- What it is for: covering a ring of screws round a robot arm's wrist and forearm joints, so that the arm looks and feels smooth where people touch it.
- Seat: Ø89, 8 wide. The screw heads lie 0.2 or more below it.
- On one side of the seat stands a fixed Ø90 shoulder. On the other, at three of the four places, a Ø90 housing turns, 0.5 beyond the seat's edge.
- The outside should be flush with Ø90.
- No holes or threads are available in the seat.
- A fitter takes it off and puts it back at each repair, without special tools.
- Splash and wiping with cleaner.
- Four on each arm, 1,200 a year.

With no holes to use, the cover has to hold itself. I make it an open ring of 301 spring steel that grips its seat. It is laser-cut as a straight strip, rolled tighter than it will sit, and deburred. The program draws it as it sits, only 0.04 under the seat's diameter; rolled to that size, it would grip with less than its own weight of 8 g. Rolled evenly to an inside diameter of 80, it would grip, but arch up to 0.5 off its seat on both sides of the gap, because nothing bends its very ends open. So its drawing gives a free shape that eases toward the ends, as a piston ring's does: inside radius 39 opposite the gap, 41.6 halfway from there to each end, and 44.5 at the ends, which overlap by about 27. It then lies on its seat all round and presses on it with about 3 N in all.

The strip is 0.5 thick, which fills the step from Ø89 to Ø90. It is 7.5 wide on an 8 wide seat and sits slightly toward the fixed shoulder. That leaves about 0.85 to the turning housing, so it runs clear. Only its grip keeps it there: a push along the arm can slide it against the housing, and it must then be pushed back.

The ring closes to 359°, a gap of about 0.8 mm. On the assembled arm it cannot slide off the end, so it comes off sideways, and its ends must spread to about 89 mm. Once an end is lifted at the gap with a small screwdriver, that takes about 2 N, which fingers can do. It bends the strip to about 500 MPa, so the 301 must be full hard (yield 965 MPa). Stainless needs no paint that would chip each time the ring is sprung off.

The part in CadQuery (millimetres):

```python
"""Small band, drawn as it sits. Free, it is rolled tighter, and its ends overlap by about 27:
inside radius 39 opposite the gap, 41.6 halfway from there to each end, 44.5 at the ends."""

import cadquery as cq

BAND, BAND_GRIP = 0.5, 0.02  # a seam band's thickness, and how much closer it is drawn than its seat
r = 45
band = 7.5
BAND_WRAP = 359
band_r = r - BAND

result = (
    cq.Workplane("XZ")
    .moveTo(band_r - BAND_GRIP, -band / 2)
    .rect(BAND, band, centered=False)
    .revolve(BAND_WRAP, (0, 0, 0), (0, 1, 0))
)
```
